- Left column of a two-column lift mast; a right one faces it. 200 a year of each.
- Datum: floor under the drive axle; x outward from the robot's middle, y back, z up.
- Inner face at x 288. Foot plate at z 198, head plate at z 1,940, M8 screws into both ends.
- Size 20 rail on the inner side: middle at y −150, base at x 289, z 210 to 1,930, M5 every 60. It is set sideways from the carriage.
- A 30 wide toothed belt runs down inside at x 320, y −177. Cables also rise inside and must not touch it.
- Behind, belt clamps pass at y −104.
- Inside, cross members: M6 at y −268 and −255, 17 and 63 below z 838, 1,268 and 1,698.
- Outside: stop button and screen. Their cables come in at y −148, z 232, under the side cover of the robot's base.
- A 12 prop pin at y −198, z 923 bears 1,050 N at x 253.
- Load: 260 N m, front to back, up to z 1,710.

Belt, cables, rail and screws all want their own place along the whole height, which is what an extrusion gives. One die serves both columns, because the right one is the same bar turned end for end.

The section is 64 x 175. Its walls alone give about 1,000 cm⁴, so 260 N m at the top of travel bends it 0.4 mm. Two inner walls part the belt from a cable void in front and another behind. Six ports take the end screws. The inner wall is 9 thick at cross members and prop pin, and 8 under the rail once its seat is milled, so that M5 and M6 find thread there; elsewhere the outside walls are 5. The prop pin is loaded 40 inside that wall and levers on it with 1.8 kN, or 16 MPa.

An extruded face isn't straight enough for a rail. Its seat is milled 1 deep in the same set-up as both ends, and 0.5 wider than the rail toward the shoulder, so that the rail can follow the carriage.

CAD program (CadQuery, mm):

```python
"""Left column. It is drawn as a right one and mirrored at the end, so that outward is -x in the result."""

import math
import cadquery as cq

WEB_TOP = 170
PAD_T = 14
PAD_TOP = WEB_TOP + PAD_T
COLUMN_X, COLUMN_W, COLUMN_Y, COLUMN_D = 288, 64, -290, 175
COLUMN_OUT, COLUMN_BACK, COLUMN_MID = COLUMN_X + COLUMN_W, COLUMN_Y + COLUMN_D, COLUMN_X + COLUMN_W / 2
COLUMN_GROOVE = (-228, 3, 1.5)  # a line along both flanks: y, width, depth
COLUMN_WALL, COLUMN_PAD, COLUMN_PORT_Y = 5, 9, -215
COLUMN_WEB, BELT_VOID_Y = 3, (-185, -166)  # the belt has a void of its own, between two for cables
FOOT_T = 14
COLUMN_Z, COLUMN_TOP = PAD_TOP + FOOT_T, 1940
PORTS = [(COLUMN_MID + x, y) for x in (-22, 22) for y in (COLUMN_Y + 10, COLUMN_PORT_Y, COLUMN_BACK - 10)]
ENTRY_AT = (-148, 232)  # cable way into the rear void, under the side cover
RAIL_Y, RAIL_L, RAIL_Z = -150, 1720, 1070
RAIL_SEAT, RAIL_SHOULDER, RAIL_FLOAT = 1, (5, 2), 0.5  # milled seats; the right rail lies against its shoulder, the left is set from it by the carriage
RAIL_X = COLUMN_X + RAIL_SEAT
RAIL_20 = dict(w=20, pitch=60)
FEED_D = 24
POD_Y = -150
POD_Z = 1385
POD_SCREW = 66
POD_LEAD_Z = POD_Z - 30
LEAD_D = 14
SCREEN_Z = 1150
SCREEN_SCREWS = [(y, SCREEN_Z - 125) for y in (-157, -139)]
LEVEL, LEVEL_PITCH = 410, 430
TRAY_T = 2
MEMBER_SCREWS = [(y, z) for y in (-268, -255) for z in (-17, -63)]
MEMBER_TOPS = [LEVEL + k * LEVEL_PITCH - TRAY_T for k in (1, 2, 3)]
LIFT_RANGE = (-15, 1315)  # the working stroke from the deck tray's level, and the buffers beyond it
BUFFER_L = 30
LIMIT_Y = -198
ARM_SEAT = PAD_TOP + BUFFER_L - LIFT_RANGE[0]  # the edge that meets the buffer
PROP_D = 12
PROP_LIFT = 700
PROP_Z = ARM_SEAT + PROP_LIFT - PROP_D / 2
CORE = {8: 6.8}
SIDES = (1, -1)


def outline(corners):
    """A closed wire through corners (x, y), or (x, y, radius) where one is rounded."""
    stops = []
    for before, here, after in zip(corners[-1:] + corners[:-1], corners, corners[1:] + corners[:1]):
        at = cq.Vector(*here[:2])
        if len(here) < 3:
            stops.append([at])
            continue
        a, b = (cq.Vector(*before[:2]) - at).normalized(), (cq.Vector(*after[:2]) - at).normalized()
        half = math.acos(a.dot(b)) / 2
        leg = here[2] / math.tan(half)
        stops.append([at + a * leg, at + (a + b).normalized() * (here[2] / math.sin(half) - here[2]), at + b * leg])
    start = stops[-1][-1]
    path = cq.Workplane("XY").moveTo(start.x, start.y)
    for stop in stops:
        path = path.lineTo(stop[0].x, stop[0].y)
        if len(stop) == 3:
            path = path.threePointArc((stop[1].x, stop[1].y), (stop[2].x, stop[2].y))
    return path.close()


def rect(x0, x1, y0, y1, r):
    return [(x0, y0, r), (x1, y0, r), (x1, y1, r), (x0, y1, r)]


def drills(x, points, d, depth):
    """Cylinders along x that start at x, at points (y, height)."""
    return (cq.Workplane("YZ", origin=(x, 0, 0))
            .pushPoints([(y, height - COLUMN_Z) for y, height in points])
            .circle(d / 2).extrude(depth))


def rail_holes(rail, length):
    count = int((length - 14) // rail["pitch"]) + 1
    return [(k - (count - 1) / 2) * rail["pitch"] for k in range(count)]


def column_section():
    """Corners of the right column's extrusion and of its three voids, in product x and y: a thick land inside, metal round six screw ports, a rib for the rail's shoulder."""
    land, outer, front, back, port, wall = COLUMN_X + COLUMN_PAD, COLUMN_OUT - COLUMN_WALL, COLUMN_Y + COLUMN_WALL, COLUMN_BACK - COLUMN_WALL, COLUMN_PORT_Y, 8
    left, right = PORTS[0][0] + wall, PORTS[-1][0] - wall
    fore, aft = PORTS[0][1] + wall, PORTS[-1][1] - wall
    near, far = BELT_VOID_Y[0] - COLUMN_WEB, BELT_VOID_Y[1] + COLUMN_WEB
    (y, wide, deep), (rib, high), shoulder = COLUMN_GROOVE, RAIL_SHOULDER, RAIL_Y - RAIL_20["w"] / 2
    groove = lambda x, s: [(x, y - s * wide / 2), (x - s * deep, y), (x, y + s * wide / 2)]
    return ([(COLUMN_X, COLUMN_Y, 4), (COLUMN_OUT, COLUMN_Y, 4), *groove(COLUMN_OUT, 1), (COLUMN_OUT, COLUMN_BACK, 4), (COLUMN_X, COLUMN_BACK, 4),
             (COLUMN_X, shoulder + 0.5), (COLUMN_X - high, shoulder + 0.5), (COLUMN_X - high, shoulder - rib, 1), (COLUMN_X, shoulder - rib), *groove(COLUMN_X, -1)],
            [(left, front, 1), (right, front, 1), (right, fore, 6), (outer, fore, 2), (outer, port - wall, 2), (right, port - wall, 6), (right, port + wall, 6), (outer, port + wall, 2), (outer, near, 2),
             (land, near, 2), (land, port + wall, 2), (left, port + wall, 6), (left, port - wall, 6), (land, port - wall, 2), (land, fore, 2), (left, fore, 6)],
            rect(COLUMN_X + COLUMN_WALL, outer, *BELT_VOID_Y, 2),
            [(land, far, 2), (outer, far, 2), (outer, aft, 2), (right, aft, 6), (right, back, 1), (left, back, 1), (left, aft, 6), (land, aft, 2)])


def column():
    """z = 0 at the foot. Both ends and the rail's seat are milled in one set-up."""
    length = COLUMN_TOP - COLUMN_Z
    outside, *voids = column_section()
    bar = outline(outside).extrude(length)
    for void in voids:
        bar = bar.cut(outline(void).extrude(length))

    # screw ports, opened out at both ends
    bar = bar.cut(cq.Workplane("XY").pushPoints(PORTS).circle(CORE[8] / 2).extrude(length))
    bar = bar.cut(cq.Workplane("XY").pushPoints(PORTS).circle(8 / 2).extrude(24))
    bar = bar.cut(cq.Workplane("XY", origin=(0, 0, length)).pushPoints(PORTS).circle(8 / 2).extrude(-24))

    # the rail's milled seat
    half = RAIL_20["w"] / 2
    y0, y1 = RAIL_Y - half - RAIL_FLOAT, RAIL_Y + half + 1
    seat = cq.Workplane("XY").box(RAIL_SHOULDER[1] + RAIL_SEAT, y1 - y0, length, centered=False)
    bar = bar.cut(seat.translate((COLUMN_X - RAIL_SHOULDER[1], y0, 0)))

    # inner flank
    bar = bar.cut(drills(RAIL_X, [(RAIL_Y, RAIL_Z + k) for k in rail_holes(RAIL_20, RAIL_L)], 5, COLUMN_PAD - RAIL_SEAT))
    bar = bar.cut(drills(COLUMN_X, [(y, top + k) for top in MEMBER_TOPS for y, k in MEMBER_SCREWS], 6, COLUMN_PAD))

    # outer flank
    bar = bar.cut(drills(COLUMN_OUT, [(POD_Y, POD_Z + s * POD_SCREW) for s in SIDES], 4, -COLUMN_WALL))
    bar = bar.cut(drills(COLUMN_OUT, [(POD_Y, POD_LEAD_Z), (POD_Y, SCREEN_Z)], LEAD_D, -COLUMN_WALL))
    bar = bar.cut(drills(COLUMN_OUT, [ENTRY_AT], FEED_D, -COLUMN_WALL))
    bar = bar.cut(drills(COLUMN_OUT, SCREEN_SCREWS, 5, -COLUMN_WALL))
    bar = bar.cut(drills(COLUMN_OUT, [(LIMIT_Y, PROP_Z)], PROP_D + 0.5, -COLUMN_W))
    return bar


result = column().mirror("YZ")
```
